- Covers the reading window of a hand-held laboratory pipette. The user reads small figures through it.
- Datum: the window's centre, on the handle's flat outer face.
- The handle has a recess 8.6 wide, 24.2 high and 1.1 mm deep. Inside it is an opening 5.4 wide and 22 high with 1 mm corner radii.
- The inner face of the handle's wall lies 2.13 mm behind the datum at the opening's upper end and 1.90 mm at its lower end.
- Free depth behind the datum: 4.0 mm at the upper end, where counter rings turn, and 3.3 mm at the lower end.
- It must sit flush and go in from outside, after the counter is in place.
- Wiped with 70% ethanol; no working load.
- 50,000 a year.

The piece must be clear, flush and fitted from the front, with nothing reachable behind. I mould it in PC with a polished outer face.

The plate is 8.4 × 24 × 1.1 mm, which fills the recess with 0.1 mm of room all round. It is even in thickness, so it can bow while going in.

Two hooks on its back hold it, one behind each end of the opening. They are 3.2 mm wide because the opening's ends are straight for only 5.4 - 2 × 1 = 3.4 mm. Each catches 0.35 mm behind the wall with 0.05 mm of play. The wall is thicker at the top, so the upper hook stands further back. A slope on each hook's end, 0.45 over 0.8 mm, bows the plate as it is pressed in.

The deepest point is 3.2 mm behind the outer face at the top and 2.95 mm at the bottom, clear of the rings and the lower pocket.

CAD program (CadQuery, mm):

```python
"""Lens. Its outer face lies on y = 0. The plate bows to let its hooks pass."""

from math import radians, tan
import cadquery as cq

DRAFT = 0.6
TAPER = tan(radians(DRAFT))
PLAY = 0.2
FOOT = 102.5
WINDOW_Z = 142
WINDOW_H = 22
LENS_W, LENS_H = 8.4, 24
LENS_T, LENS_HOOK_W, LENS_CATCH, LENS_PLAY = 1.1, 3.2, 0.35, 0.05
WALL = 1.6


def wall_at(z):
    return WALL + (z - FOOT) * TAPER


end, tip = (WINDOW_H - PLAY) / 2, WINDOW_H / 2 + LENS_CATCH
lens = (
    cq.Workplane("XY")
    .box(LENS_W, LENS_T, LENS_H, centered=(True, False, True))
    .edges("|Y")
    .fillet(0.5)
)
for side in (1, -1):  # a hook behind each end of the window
    wall = wall_at(WINDOW_Z + side * WINDOW_H / 2) + LENS_PLAY
    hook = [(LENS_T, end - LENS_T), (LENS_T, end), (wall, end), (wall, tip), (wall + 0.2, tip), (wall + 1, end), (wall + 1, end - LENS_T)]
    lens = lens.union(
        cq.Workplane("YZ")
        .polyline([(y, side * z) for y, z in hook])
        .close()
        .extrude(LENS_HOOK_W / 2, both=True)
    )

result = lens
```
